A spacecraft's ring gripper stays in its holster by clamping on a dummy piece of satellite adapter ring, which is this part. The gripper's palm, a flat ring face with a 40 mm hole, rests on it 30 mm above the holster's floor, in a bore of 96.4 mm; two hooks, 10 mm thick and opposite each other, reach under a flange 32 mm wide with 4 mm lips and 15° undersides, pull it up with 0.75 kN each, and swing as low as 15 mm below the palm to open. Two M6 screws, 52 mm apart, stand 14 mm out of the floor, square to the line of the hooks; the gripper weighs about 2 kg, launch is 20 g, and one rail is needed a year.

The hooks fix the flange; what is left to choose is the length, the web and how to make it. For one piece it is milled from a 6061 block, standing on end, half the profile from each end so that the cutter stays short.

It is 70 mm long. The palm has a 40 mm hole, so a short rail would sink into it. This one bears on 15 mm of palm at each end, and its corners still clear the holster's bore by almost 10 mm.

The web is 14 mm thick, which leaves 4 mm of metal on each side of an M6 thread. The threads are 16 mm deep for the screws' 14 mm. Below the hooks' lowest point the full 30 mm height leaves about 15 mm free.

Radii of 5.2 mm join web and flange, so a 10 mm cutter can run round the corner. At 20 g the gripper pulls with 0.4 kN, well below the hooks' 1.5 kN, so it doesn't lift.

CAD program (build123d, mm):

```python
"""Stowage rail. The stowed gripper holds on to this; its flange has the 15 degree face of a launch adapter ring.
z = 0 is its top, where the palm rests; the holster's floor is at z = -30."""

import math
from collections import namedtuple
from build123d import *

Thread = namedtuple("Thread", "pitch clear head key")
THREAD = {2: Thread(0.4, 2.4, 3.8, 1.5), 2.5: Thread(0.45, 2.9, 4.5, 2), 3: Thread(0.5, 3.4, 5.5, 2.5), 4: Thread(0.7, 4.5, 7, 3),
          5: Thread(0.8, 5.5, 8.5, 4), 6: Thread(1, 6.6, 10, 5), 8: Thread(1.25, 9, 13, 6), 10: Thread(1.5, 11, 16, 8), 12: Thread(1.75, 13.5, 18, 10)}
RAIL_SCREWS = 52
RAIL_WIDE, RAIL_WEB, RAIL_LIP, RAIL_HIGH, RAIL_LONG, RAIL_SLOPE = 32, 14, 4, 30, 70, 15  # a length of adapter ring, with its 15 degree clamp-band face
UP = (Align.CENTER, Align.CENTER, Align.MIN)


def circle_of(pcd, angles, z=0):
    return [Rot(0, 0, a) * Pos(pcd / 2, 0, z) for a in angles]


def run_out(d):
    """How much deeper than its thread a blind hole is drilled."""
    return math.ceil(3 * THREAD[d].pitch)


def rail_under(x):
    """Height of the rail's sloping underside."""
    return -RAIL_LIP - (RAIL_WIDE / 2 - x) * math.tan(math.radians(RAIL_SLOPE))


half = [(RAIL_WIDE / 2, 0), (RAIL_WIDE / 2, -RAIL_LIP), (RAIL_WEB / 2, rail_under(RAIL_WEB / 2)), (RAIL_WEB / 2, -RAIL_HIGH)]
with BuildPart() as rail:
    with BuildSketch(Plane.XZ) as section:
        Polygon(*[(-x, z) for x, z in half], *half[::-1], align=None)
        fillet(section.vertices().filter_by(lambda v: abs(v.Y - half[2][1]) < 0.01), 5.2)
    extrude(amount=RAIL_LONG / 2, both=True)
    with Locations(*circle_of(RAIL_SCREWS, (90, 270), -RAIL_HIGH)):
        Cylinder(6 / 2, 16 + run_out(6), align=UP, mode=Mode.SUBTRACT)

result = rail.part
```
